- A robot's cables rise through the middle of its greased waist reducer. This piece keeps grease and cables apart. It stands still.
- Heights are from the underside of the base's deck, upward.
- Deck: 54 mm bore, four M5 threads on a 68 mm circle, facing down.
- Reducer's fixed carrier: 54 mm bore from 18 to 57 mm.
- Above it a 54 mm sleeve spins at up to 1,300 rpm, up to 100 mm.
- A lip seal for a 50 mm shaft sits at 124 to 132 mm and turns with the robot, at 38 rpm at most.
- The turret's top is at 138 mm.
- A flared plastic bush, 44 mm spigot and 3 mm collar, goes into each end.
- Fitted from below. 800 needed yearly.

Grease can escape at two places: down along the fixed carrier, and up past the turning turret. I turn one steel tube that seals both.

The lower body is 54 mm less 0.04 of play, and 32 mm long. That takes it through the deck and into the carrier, where an O-ring groove at 26 mm seals against the carrier's bore. Above it the tube drops to 50 mm. This is the lip seal's size, and it leaves 2 mm all round inside the spinning sleeve. The top edge has a long chamfer, because the tube enters the seal from below. The lip points down at the tube, and can fold back or tear on a plain chamfer of 45 degrees: a lip seal wants 30 at most. So the chamfer is 1.5 mm deep and 3.2 mm long, which gives 25 degrees. It starts at 131.8 mm, still above the lip.

The bore is 44 mm for the bushes, so the wall is 3 mm. The tube ends at 135 mm, and the upper bush's collar finishes level with the turret. A flange 80 mm across and 5 mm thick takes four M5 screws under the deck. Hollow bar saves most of the boring. The tube is blackened against rust.

CAD program (FreeCAD, mm):

```python
"""Cable tube."""

import math
import FreeCAD as App
import Part
from FreeCAD import Vector

PLAY = 0.04  # comes off a spigot that slides into its H7 bore
CLEARANCE = {3: 3.4, 4: 4.5, 5: 5.5, 6: 6.6, 8: 9, 10: 11, 16: 18}
DECK_UNDER = 58
O_RING_GROOVE = (1.6, 2.7)
TURRET_TOP = 196
WAIST_REDUCER_BORE = 54
TUBE_SEAL = (50, 72, 8)


def polar(r, angle):
    return r * math.cos(math.radians(angle)), r * math.sin(math.radians(angle))


def ring(z, d, count, start=0):
    """A bolt circle."""
    return [Vector(*polar(d / 2, start + 360 * k / count), z) for k in range(count)]


def broken(profile):
    """The corners of a half section that is given as (diameter, z) or (diameter, z, chamfer)."""
    points, corners = [Vector(p[0] / 2, 0, p[1]) for p in profile], []
    for k, (given, point) in enumerate(zip(profile, points)):
        if len(given) > 2:
            for other in (points[k - 1], points[(k + 1) % len(points)]):
                corners.append(point + (other - point).normalize() * given[2])
        else:
            corners.append(point)
    return corners


def turned(profile):
    """A half section revolved about the Z axis."""
    corners = broken(profile)
    face = Part.Face(Part.makePolygon(corners + corners[:1]))
    return face.revolve(Vector(0, 0, 0), Vector(0, 0, 1), 360)


TUBE_PCD = 68
TUBE_O_RING_Z, WAIST_BORE, TUBE_ENDS = 26, 44, (-5, TURRET_TOP - 3 - DECK_UNDER)
SEAL_LEAD_IN = (1.5, 3.2)  # depth, length: 25 degrees, so that the tube opens the seal's lip and doesn't fold it back
CABLE_TUBE = [
    (WAIST_BORE, TUBE_ENDS[0], 0.5),
    (80, TUBE_ENDS[0], 0.5),
    (80, 0),
    (WAIST_REDUCER_BORE - PLAY, 0),
    (WAIST_REDUCER_BORE - PLAY, 32, 1),
    (TUBE_SEAL[0], 32),
    (TUBE_SEAL[0], TUBE_ENDS[1] - SEAL_LEAD_IN[1]),
    (TUBE_SEAL[0] - 2 * SEAL_LEAD_IN[0], TUBE_ENDS[1]),
    (WAIST_BORE, TUBE_ENDS[1], 0.5),
]

piece = turned(CABLE_TUBE)

# O-ring groove
groove_d = WAIST_REDUCER_BORE - 2 * O_RING_GROOVE[0]
start, end = TUBE_O_RING_Z - O_RING_GROOVE[1] / 2, TUBE_O_RING_Z + O_RING_GROOVE[1] / 2
groove = turned([(groove_d, start), (2 * groove_d, start), (2 * groove_d, end), (groove_d, end)])

# screw holes
holes = [Part.makeCylinder(CLEARANCE[5] / 2, 7, spot) for spot in ring(TUBE_ENDS[0] - 1, TUBE_PCD, 4, 45)]

result = piece.cut([groove] + holes)
Part.show(result)
```
